- Hand-held shell of an outdoor 230 V cable connector; joins the cable gland to a removable terminal insert.
- Datum: the face where the gland nut stops, Z = 0, plus toward the plug.
- Nut: M26 × 1.5, 31.8 mm across, thrust 480 N.
- Gland: 23 mm ring bears at Z -11.5, with four V lugs 90° apart, 1.6 high, 3.5 wide at the root. Its 20.7 mm hub reaches -8.7; a 21 mm rubber foot reaches -6.3 when free. Cable to 14 mm.
- Insert: flange stops at Z 42. O-ring 24 × 2 on a 25 mm seat, Z 22.5 to 25.3. Terminal screws lie within 25.3 mm.
- Insert's hooks at ±X: 4.1 wide, radius 15.4, holding face at Z 30.95, leaning 20°; freed by screwdriver.
- Insert's keys at ±Y: 1.6 wide, radius 15.5, from Z 36.
- Pull on the insert 100 N; IP68; -40 to +85 °C.
- 200,000 a year; at most 40 mm across.

Everything enters along the axis, so two axial cores form the inside and two slides form the waist, thread and windows. Flame-retardant PA6 suits a live housing, and injection moulding suits 200,000 a year.

The O-ring's bore is 28.1 mm, which leaves 1.55 mm for a 2 mm cord. A step down to 26.2 mm closes the groove's rear. The hook windows, 4.6 mm wide, lie forward of the ring, so water in them stays outside. Their catch faces lean 20° to match the hooks, and a ramp beside each bar guides the screwdriver.

The gland's seat is at Z -6.8, so the rubber foot is squeezed 0.5 mm; a 0.3 mm bead adds a line of higher pressure. Sixteen gaps in the neck's end let the lugs drop in every 22.5°.

Between the gaps, the gland's ring bears on only 69 − 16 × 3.5 = 13 mm² of the neck's end. The nut's 480 N makes 37 MPa there if the rubber carries none. The body narrows from 35 to 31.4 mm for grip.

The part in build123d (millimetres):

```python
"""Sleeve."""

from math import radians, tan
from build123d import *

draft = 0.6
slope = tan(radians(draft))
play, edge, lean = 0.15, 0.25, 0.1  # lean: the draft of a short face
sides = (Rot(Z=0), Rot(Z=180))
sleeve_d, sleeve_l = 35, 42
waist = [(16.1, lean), (15.7, 3.5), (16.2, 9), (16.8, 17), (16.9, 24), (16.6, 30), (16.9, 35), (sleeve_d / 2, 40)]
thread_d, pitch, thread_l, thread_h, thread_turns = 26, 1.5, 8.7, 0.8, 6  # M26 x 1.5, ISO 261 fine
thread_play, run_in, run_out = 0.4, 1.1, 1.4  # the play comes off the neck; a relief lets the nut reach the shoulder
crest_r = (thread_d - thread_play) / 2
neck_l, crown_d, neck_bore = 11.5, 23.8, 21
teeth, tooth_h, tooth_w = 16, 1.6, 3.5
seat_z, bead_r, bead_h, cable_hole, wall = -6.8, 9, 0.3, 14.6, 2.2
flats_af, flat_from, flat_to, notch_af, notch_from = 32.4, 12, 39, 33.8, 34
label_r, label_from, label_to = 16.4, 9, 24
window_w, window_from, window_to = 4.6, 28.4, 31.1
rake = 20  # hooks and catch bars lean, so that a pull draws the hooks deeper into the windows
bar_r, bar_to, ramp_r, ramp_to = 16, 33, 15.4, 38
chamber_d, seal_bore, mouth_bore, lead_from = 26.2, 28.1, 29, 26.8
key_r, key_from, key_lead, key_flare = 15.5, 36, 2, 1
rib_t = 1.6
collar_to = 27.5
groove_w = 2.8
web_z = collar_to - wall
step_z = web_z - groove_w
hook_r = 15.4


def half(*corners):
    """A half section through (radius, z) corners."""
    with BuildSketch(Plane.XZ, mode=Mode.PRIVATE) as section:
        Polygon(*corners, align=None)
    return section.sketch


def whole(*corners):
    """A section through (x, z) corners and their mirror images."""
    return half(*corners, *[(-x, z) for x, z in reversed(corners)])


def tooth(inner, outer, z):
    """One V gap in the neck's end, for a lug of the gland."""
    with BuildPart(mode=Mode.PRIVATE) as wedge:
        with BuildSketch(Plane.YZ.offset(inner)):
            Polygon((-tooth_w / 2, z), (tooth_w / 2, z), (edge, z + tooth_h), (-edge, z + tooth_h), align=None)
        extrude(amount=outer - inner)
    return wedge.part


def raked(r, edge_r, edge_z):
    """The corner at radius r of a catch face that starts from the given edge."""
    return r, edge_z + (r - edge_r) * tan(radians(rake))


def sleeve_room():
    # The wiring chamber; a step closes the O-ring's groove, and a cone leads the ring into its bore
    chamber, neck, way = chamber_d / 2 - slope * (step_z - wall), neck_bore / 2, rib_t / 2 + play
    with BuildPart(mode=Mode.PRIVATE) as room:
        revolve(half((0, seat_z), (cable_hole / 2, seat_z), (cable_hole / 2 + lean, seat_z + wall), (neck - 1, seat_z + wall),
                     (neck - lean, seat_z + wall + 1), (neck, wall - 1), (neck + 1, wall), (chamber - 1, wall), (chamber, wall + 1),
                     (chamber_d / 2, step_z), (seal_bore / 2 - slope * (lead_from - step_z), step_z), (seal_bore / 2, lead_from),
                     (mouth_bore / 2, window_from - edge), (mouth_bore / 2 + play, sleeve_l - 1), (hook_r, sleeve_l), (0, sleeve_l)), Axis.Z)
        # Two keyways, flared at the mouth
        extrude(whole((way, key_from - edge), (way, sleeve_l - key_lead), (way + key_flare, sleeve_l)), key_r + play, both=True)
    return room.part


def thread_groove():
    """One turn of the neck's thread, in the ISO profile."""
    root, out = crest_r - thread_h, crest_r + lean
    mouth = pitch / 8 + (out - root) * tan(radians(30))
    with BuildPart(mode=Mode.PRIVATE) as groove:
        sweep(half((root, -pitch / 8), (out, -mouth), (out, mouth), (root, pitch / 8)), Edge.make_helix(pitch, pitch, root), is_frenet=True)
    return groove.part


with BuildPart() as sleeve:
    with BuildSketch(Plane.XZ):
        with BuildLine():
            Spline(*waist, tangents=[(-0.2, 1), (0, 1)])
            Polyline(waist[-1], (sleeve_d / 2, sleeve_l - edge), (sleeve_d / 2 - edge, sleeve_l), (0, sleeve_l), (0, seat_z),
                     (bead_r - 2 * bead_h, seat_z), (bead_r, seat_z - bead_h), (bead_r + 2 * bead_h, seat_z),
                     (neck_bore / 2 - lean, seat_z), (neck_bore / 2, -neck_l), (crown_d / 2 - lean, -neck_l),
                     (crown_d / 2, -thread_l - run_in), (crest_r, -thread_l), (crest_r, -run_out - 2 * edge),
                     (crown_d / 2, -run_out), (crown_d / 2, 0), waist[0])
        make_face()
    revolve(axis=Axis.Z)
    with Locations(*[Pos(Z=-run_out / 2 - (k + 1) * pitch) * Rot(Z=90) for k in range(thread_turns)]):
        add(thread_groove(), mode=Mode.SUBTRACT)
    add(sleeve_room(), mode=Mode.SUBTRACT)
    with PolarLocations(0, teeth, 180 / teeth):
        add(tooth(cable_hole / 2, thread_d / 2, -neck_l), mode=Mode.SUBTRACT)
    # Each side: a flat, the latch window, its catch bar and the ramp for a screwdriver; a notch at +Y and at -Y
    flat, inside, out = flats_af / 2, chamber_d / 2, sleeve_d / 2 + 1
    for turn in sides:
        extrude(turn * half((out, flat_from), (flat, window_from - 2), (flat, flat_to), (out, flat_to + lean)),
                sleeve_d / 2, both=True, mode=Mode.SUBTRACT)
        extrude(turn * half((inside, window_from), (out, window_from), (out, ramp_to), (bar_r, ramp_to), (ramp_r, bar_to + 1), (bar_r, bar_to),
                            *[raked(r, mouth_bore / 2, window_to) for r in (bar_r, inside)]), window_w / 2, both=True, mode=Mode.SUBTRACT)
        extrude(turn * Rot(Z=90) * half((out, notch_from), (notch_af / 2, notch_from), (notch_af / 2, flat_to), (out, flat_to + 1)),
                sleeve_d / 2, both=True, mode=Mode.SUBTRACT)
    # Sunk field for the ratings
    extrude(Rot(Z=90) * half((out, label_from), (label_r, label_from), (label_r, label_to), (out, label_to + 1)),
            sleeve_d / 2, both=True, mode=Mode.SUBTRACT)

result = sleeve.part
```
